- Keeps dust out of the drive at the centre of a three-jaw gripper. Datum: the axis, at the floor of the recess that it lies in.
- Recess: 26.5 mm across and 1.5 mm deep; the top should finish flush.
- Three M3 countersunk screws, heads 5.6 mm, on an 18.6 mm circle, midway between the jaws.
- The jaws' raised inner faces come in to 13.8 mm from the axis and must not touch.
- The drive rises to 0.2 mm below the datum, so nothing may project downward.
- No working load; indoors, handled when fingers are changed.
- 1,000 a year, as cheap as possible.

A flat plate with no load is a sheet part. Laser-cut 1.5 mm stainless 304 fills the recess exactly, needs no forming tool and no paint, and stands handling.

The disc is 26 mm across, 0.25 mm clear of the recess all round. Three flats at 12.5 mm from the axis face the jaws and leave them 1.3 mm when closed; a full circle would leave 0.8 mm.

The screw holes are 3.6 mm, countersunk at 90° to 5.6 mm. That takes 1 mm of the thickness and leaves 0.5 mm of straight hole, so the heads seat in the plate, with their rims 0.3 mm proud, and nothing reaches down to the drive. Countersinking is done in a jig after cutting, and tumbling takes off the burrs.

The part in FreeCAD (millimetres):

```python
"""Cover."""

import math
import FreeCAD as App
import Part
from FreeCAD import Vector

JAW_ANGLES = (90, 210, 330)
SCALLOP_ANGLES = (30, 150, 270)
COVER_D = 26
COVER_FLAT = 12.5  # from the axis, facing each jaw
COVER_T = 1.5
COVER_PCD = 18.6
COVER_HOLE = 3.6
COVER_SCREW_HEAD = 5.6


def polar(radius, angle, z=0):
    return Vector(radius * math.cos(math.radians(angle)), radius * math.sin(math.radians(angle)), z)


radius = COVER_D / 2
half_angle = math.degrees(math.acos(COVER_FLAT / radius))  # half the angle spanned by a flat
edges = []
for a in JAW_ANGLES:
    start = polar(radius, a - half_angle)
    end = polar(radius, a + half_angle)
    next_start = polar(radius, a + 120 - half_angle)
    edges.append(Part.LineSegment(start, end).toShape())
    edges.append(Part.Arc(end, polar(radius, a + 60), next_start).toShape())
cover = Part.Face(Part.Wire(edges)).extrude(Vector(0, 0, COVER_T))

# 90 degree countersinks: the cone is as deep as its radius
sink = COVER_SCREW_HEAD / 2
for a in SCALLOP_ANGLES:
    cover = cover.cut(Part.makeCylinder(COVER_HOLE / 2, COVER_T + 2, polar(COVER_PCD / 2, a, -1)))
    cover = cover.cut(Part.makeCone(0, sink, sink, polar(COVER_PCD / 2, a, COVER_T - sink)))

result = cover
Part.show(result)
```
